Two of these rings, face to face with loose 8 mm steel balls between them, let a floor jack's caster swivel under load. The outer faces of the pair are 14.5 mm apart. The upper ring seats on a flat 46 mm across under a bracket. The lower one lies on a fork roof whose flat is 26 mm wide and reaches 20 mm ahead of the swivel axis and 27 mm behind it. A 15.75 mm stem passes through both. The wheel pushes up with as much as 6.5 kN, 18 mm off the axis, and the caster turns slowly and seldom in wet, gritty surroundings. Each jack has two casters, so 16,000 rings are needed a year.

The load's offset decides the ball circle. At 37 mm diameter its radius is 18.5 mm, so a load 18 mm out still falls inside the balls while they are evenly spread, and doesn't pry the rings apart. Fourteen 8 mm balls fill that circle with about 3.3 mm to spare, so no cage is needed. If all the spare room gathers under the load, the line between the two balls beside it is only 17.6 mm out. The rings then tip by the stem's slight end play, and its head holds them with about 140 N, which is little for it.

The ring is 46 mm across, as much as the bracket's flat offers, which leaves 1 mm of land outside the groove. It is 5 mm thick. The groove is 1.75 mm deep, so 3.25 mm remains under the balls to bridge the places where the fork's flat is narrower than the ring. Two such floors and one ball make up the 14.5 mm.

The groove's radius is 4.2 mm, slightly more than the ball's, so that the balls roll and don't wedge. Few balls share the load, so the surface must be hard. At 16,000 a year the ring is cold-headed from 16MnCr5, pierced to 16 mm, case-hardened to 60 HRC and tumbled. That leaves bare steel, which rusts in the wet, so the grooves and balls are packed with water-resistant grease when the caster is put together. The grease also holds the loose balls in the lower ring until the upper one is on.

The model, in CadQuery:

```python
"""Ball race."""

import cadquery as cq

RACE_D = 46
RACE_T = 5
RACE_GAP = 4.5
BALL_CIRCLE = 37
BALL_D = 8
STEM_D = 16

race = cq.Workplane("XY").circle(RACE_D / 2).circle(STEM_D / 2).extrude(RACE_T)

# Packed with water-resistant grease, with the balls, when the caster is put together
groove = (
    cq.Workplane("XZ")
    .moveTo(BALL_CIRCLE / 2, RACE_T + RACE_GAP / 2 + 0.2)
    .circle(BALL_D / 2 + 0.2)
    .revolve(360, (0, 0, 0), (0, 1, 0))
)

result = race.cut(groove)
```
